One press on this button stops a small quadcopter's motors. It passes the finger's push through the top cover to a switch on the circuit board. Heights are from the top of the switch's plunger, on the common axis, in mm.

- Plunger: 2.5 across, 4 of it free above the switch's body; it moves down 0.2 at 3.5 N.
- Cover: a hole 9.8 across, its outer face at 10.5. Inside, a 12 mm recess ends in a seat at 9.0.
- The cover is fitted after the button and must never hold the switch down.
- The button must not fall out through the hole, nor come off when the craft lies upside down.
- It should be easy to find by touch.
- Dry use; 300,000 a year.

The switch already has a spring and a stop, so the button needs only to ride on its plunger. A stem 4.2 mm across has a socket 3 mm deep and 2.48 mm wide, 0.02 mm tight on the plunger, with a chamfered mouth. It is pushed on by hand and stays on upside down.

The head is 9.4 mm across, 0.4 mm smaller than the hole. Its top is at 11.8 mm, about 1.3 mm proud of the cover, so a finger finds it. A flange 11.6 mm across and 1 mm thick is too wide for the hole. Its top lies at 8.6 mm, 0.4 mm below the seat, which leaves room for tolerances before the cover could touch it.

I mould it in ABS and hollow it round the stem, which leaves a 1.1 mm roof. The stem's wall is 1.45 mm where it meets the roof, thick enough to sink a faint ring into the top, so the mould needs a fine texture there to hide it. The gate is on a flat of the flange, 5.2 mm from the axis, so its stub can't rub in the recess.

The model, in CadQuery:

```python
"""Button. Z runs up from the craft's floor; the top of the switch's plunger, from which the brief counts, is at Z = 39.5."""

import cadquery as cq

BUTTON_D = 9.4
BUTTON_TOP = 51.3
BUTTON_SEAT = 48.5
BUTTON_PLAY = 0.4
BUTTON_FLAT = 5.2  # from the axis to a flat on the flange, which keeps the gate's vestige off the wall of the cover's recess
STEM_D, STEM_SOCKET, STEM_GRIP = 4.2, 3, 0.02  # the button is pushed on the switch's plunger, like a key cap
BOARD_AT = (-10, 0, 31.5)
BOARD_T = 1.0
BOARD_TOP = BOARD_AT[2] + BOARD_T
SWITCH_H = 7
PLUNGER_D = 2.5

r, flange, seat, stem, bore = BUTTON_D / 2, BUTTON_SEAT - BUTTON_PLAY, BOARD_TOP + SWITCH_H, STEM_D / 2, (PLUNGER_D - STEM_GRIP) / 2
mouth, roof = seat - STEM_SOCKET, BUTTON_TOP - 1.1

button = (
    cq.Workplane("XZ")
    .polyline([
        (0, roof), (0.8, roof), (0.95, seat), (bore, seat), (bore, mouth + 0.3), (bore + 0.3, mouth),
        (stem, mouth), (stem + 0.15, roof), (r - 1.1, roof), (r - 1, flange - 1),
        (r + 1.1, flange - 1), (r + 1.1, flange), (r, flange),
        (r - 0.05, BUTTON_TOP - 0.1), (0, BUTTON_TOP),
    ])
    .close()
    .revolve(360, (0, 0, 0), (0, 1, 0))
    .edges("%CIRCLE").edges(">Z").fillet(0.7)
)
flat = (
    cq.Workplane("XY", origin=(BUTTON_FLAT, 0, flange - 1))
    .box(BUTTON_D - BUTTON_FLAT, BUTTON_D, 1, centered=(False, True, False))
)

result = button.cut(flat)
```
